In a mains adapter, one piece serves as both the line and the neutral pin of the C20 inlet and carries 15 A on to a spring contact. Measured from the inlet's floor on the pin's centreline, the pin is 2 mm thick, 5 wide and projects 13.5–15 mm; behind the floor it passes a plastic collar that offers a seat at 3.5 mm, and a carrier closes over it at 6 mm. The contact's two legs stand 3.2 mm apart, centred 0.5 mm to one side, and need a lap of 5 mm from 11 mm behind the floor. Cord connectors push and pull it with up to 60 N, the two in each adapter face opposite ways and must not seat if turned wrongly, and 200,000 are needed a year.

Strip of 2 mm gives the pin its thickness directly, so the blade is blanked from C260 brass and nickel plated. The pin is 14 mm long. Its corners are cut back, and 20° bevels over the last 1.6 mm thin the tip to about 0.8 mm, so that it finds the cord's contact.

Behind the floor it widens to a head of 7.4 mm, from 3.5 to 5.9 mm, which is shut in with 0.1 mm to spare. Inside the rounded corners, a 60 N pull bears on about 1.6 × 2 mm, or 19 MPa. The head is 0.25 mm off centre, away from the tail's shift, so a blade turned half round does not enter its seat.

The tail is 3.2 mm wide, shifted 0.5 mm, and ends at 16 mm, which gives the legs their 5 mm lap. Its 6.4 mm² carries 15 A at 2.3 A/mm². Corners have a 0.4 mm radius for the punch.

The model, in FreeCAD:

```python
"""Power blade."""

import FreeCAD as App
import Part
from FreeCAD import Vector
from math import radians, tan

SLOT_PITCH = 14
INLET_DEPTH = 19
BLADE_T = 2
BLADE_PITCH = 13
POWER_W = 5
POWER_L = 14
SHROUD_H = 21
COLLAR_H = 4
TIP_L, TIP_ANGLE, TIP_CORNER, BLADE_R = 1.6, 20, 1, 0.4
HEAD_L = 2.4
HEAD_STEP = 1.2
HEAD_PLAY = 0.1
TAIL_L = 10
FOLD_R = 1.6
COLLAR_TOP = SHROUD_H + COLLAR_H
HEAD_TOP = COLLAR_TOP - HEAD_PLAY - INLET_DEPTH  # from the inlet's floor
TAIL_TOP = COLLAR_TOP + TAIL_L - INLET_DEPTH
TAIL_SHIFT = (SLOT_PITCH - BLADE_PITCH) / 2  # brings a power blade's tail under its contact
TIP_T = BLADE_T - 2 * TIP_L * tan(radians(TIP_ANGLE))


def both_sides(half):
    """The corners of a symmetric outline, from those of its +x half."""
    return half + [(-x, *rest) for x, *rest in reversed(half)]


def blade_corners(width, length, shift):
    """The blade lies along y, which is 0 at the inlet's floor. Its tail fits between a contact's legs; where the tail is
    shifted, the head is shifted the other way, so that line and neutral can't change places."""
    edge, seat = width / 2, HEAD_TOP - HEAD_L
    pin = [(edge - TIP_CORNER, -length), (edge, TIP_L - length), (edge, seat)]
    head = [(edge + HEAD_STEP, seat), (edge + HEAD_STEP, HEAD_TOP)]
    tail = [(FOLD_R, HEAD_TOP), (FOLD_R, TAIL_TOP)]
    half = [(x, y, middle) for corners, middle in ((pin, 0), (head, -shift / 2), (tail, shift)) for x, y in corners]
    return [(x + middle, y) for x, y, middle in both_sides(half)]


def prism(points, direction):
    return Part.Face(Part.makePolygon(points + points[:1])).extrude(direction)


def blade(width, length, shift):
    corners = [Vector(x, y, -BLADE_T / 2) for x, y in blade_corners(width, length, shift)]
    body = prism(corners, Vector(0, 0, BLADE_T))
    body = body.makeFillet(BLADE_R, [e for e in body.Edges if e.BoundBox.ZLength > BLADE_T / 2])
    bevel = prism(  # lead-in bevels
        [
            Vector(-width, -length, BLADE_T / 2),
            Vector(-width, -length, TIP_T / 2),
            Vector(-width, TIP_L - length, BLADE_T / 2),
        ],
        Vector(2 * width, 0, 0),
    )
    return body.cut(bevel).cut(bevel.mirror(Vector(0, 0, 0), Vector(0, 0, 1)))


result = blade(POWER_W, POWER_L, TAIL_SHIFT)
Part.show(result)
```
